The door of a laboratory oven hangs on two upright pins and can be lifted off. At the lower hinge, this part lies between the fixed steel block and the door's steel arm and lets them turn without wearing their paint.

Datum: the pin's axis.

- Pin: 6 mm diameter, standing 12 mm above the block.
- Gap between the block's top and the arm's underside: 3 mm.
- The block's top is flat to 6.2 mm in front of the axis and 8 mm to each side.
- The arm is 13 mm wide and lies 1 mm off the axis.
- Load: the door weighs about 5 kg. Either hinge may carry all of it; allow 60 N.
- Motion: up to 230°, by hand, many times a day. Nobody will oil it.
- One per oven, 400 a year.

Steel on painted steel would scrape at every opening, so the washer must be a softer bearing metal that runs dry. Phosphor bronze does this. The part is turned, drilled and parted from bar in one chucking.

Its thickness is the gap, 3 mm. The bore is 6.2 mm, a loose fit on the 6 mm pin, so the washer drops on.

The outside is 12 mm, which stays on the flat of the block with 0.2 mm to spare at the front. The upper face has 0.3 mm chamfers inside and out, and keeps about 66 mm² of bearing area. The load of 60 N gives about 0.9 MPa there, slightly more where the arm's edge falls short of the rim. That is very light for bronze.

The model, in CadQuery:

```python
"""Lower thrust washer."""

import cadquery as cq

LEAD_IN = 0.3
FOOT_H, DECK_Z = 5, 427
MID_Z = (FOOT_H + DECK_Z) / 2  # axis of chamber and door
HINGE_Z = (49, 328)
BLOCK_H = 38
PIN_EYE, THRUST_D = 6.2, 12  # the play lets the vacuum seat the door
ARM = 13
ARM_PITCH = 277
ARM_Z = [MID_Z + k * ARM_PITCH / 2 for k in (-1, 1)]
THRUST_T = [a - ARM / 2 - h - BLOCK_H / 2 for a, h in zip(ARM_Z, HINGE_Z)]

outside = THRUST_D
inside = PIN_EYE
length = THRUST_T[0]
edge = LEAD_IN

sleeve = (
    cq.Workplane("XY")
    .circle(outside / 2)
    .circle(inside / 2)
    .extrude(length)
    .faces(">Z")
    .edges()
    .chamfer(edge)
)

result = sleeve
```
